A sprung drive unit slides up and down on two vertical rails, and on each rail a post must join its 20 mm thick horizontal drive plate to two ball runners, centred 43 and 153 mm above that plate. Each runner has four M6 threads, 8 mm deep, on a 35 x 35 mm pattern in a vertical face, and the traction motor's flange comes within 31 mm of the rail's centre line. The wheel pushes horizontally with up to 2.4 kN at the floor, 357 mm below the plate's top, shared by two posts, and 600 posts a year are needed.

The runners bind if their faces are out of line, so both sit on one milled face. That face is cut first and then lies on the vise's fixed jaw while the foot is milled square to it. The blank is bright S355 bar, zinc-plated afterwards.

The post is 50 mm wide, which covers the runners' screw pattern and stays 6 mm from the motor. It is 183 mm high, so it ends above the top screws. Eight 6.6 mm holes run straight through its 39 mm depth; an M6 x 45 screw then reaches 6 mm into the runner without touching bottom.

Four M10 screws come up through the drive plate into blind threads 18 mm deep, on an 18 x 20 mm pattern that fits between the runner holes. Each post takes 2.4 kN x 357 mm / 2 = 430 N m at its foot. Prying over the edge puts about 6.6 kN on each of the far screws, well below their preload.

CAD program (CadQuery, mm):

```python
"""Slide post. It stands on the drive plate and carries two runners.

Heights count from the floor, so the plate's top and the post's foot are at z = 357.
"""

import cadquery as cq

HEAVY_T = 20
DRIVE_PLATE_Z = 337
RUNNER_ZS = (400, 510)
RUNNER_SCREW_SPAN = (35, 35)
SLIDE_POST_W = 50
SLIDE_POST_T = 39
SLIDE_SCREW_SPAN = (18, 20)
PITCH = {3: 0.5, 4: 0.7, 5: 0.8, 6: 1, 8: 1.25, 10: 1.5, 12: 1.75, 16: 2}
CLEARANCE = {3: 3.4, 4: 4.5, 5: 5.5, 6: 6.6, 8: 9, 10: 11, 12: 13.5, 16: 17.5}
DRIVE_PLATE_TOP_Z = DRIVE_PLATE_Z + HEAVY_T


def tapped_blind(body, span, m, depth):
    """A thread with the tap drill three pitches deeper."""
    foot = body.faces("<Z").workplane(origin=(0, 0, DRIVE_PLATE_TOP_Z))
    return foot.rarray(*span, 2, 2).cboreHole(round(m - PITCH[m], 1), m, depth, depth + 3 * PITCH[m])


post = cq.Workplane("XY", origin=(0, 0, DRIVE_PLATE_TOP_Z)).box(
    SLIDE_POST_W, SLIDE_POST_T, RUNNER_ZS[1] + 30 - DRIVE_PLATE_TOP_Z, centered=(True, True, False)
)
for middle in RUNNER_ZS:
    post = (
        post.faces("<Y")
        .workplane(origin=(0, 0, middle))
        .rarray(*RUNNER_SCREW_SPAN, 2, 2)
        .hole(CLEARANCE[6])
    )

result = tapped_blind(post, SLIDE_SCREW_SPAN, 10, 18)
```
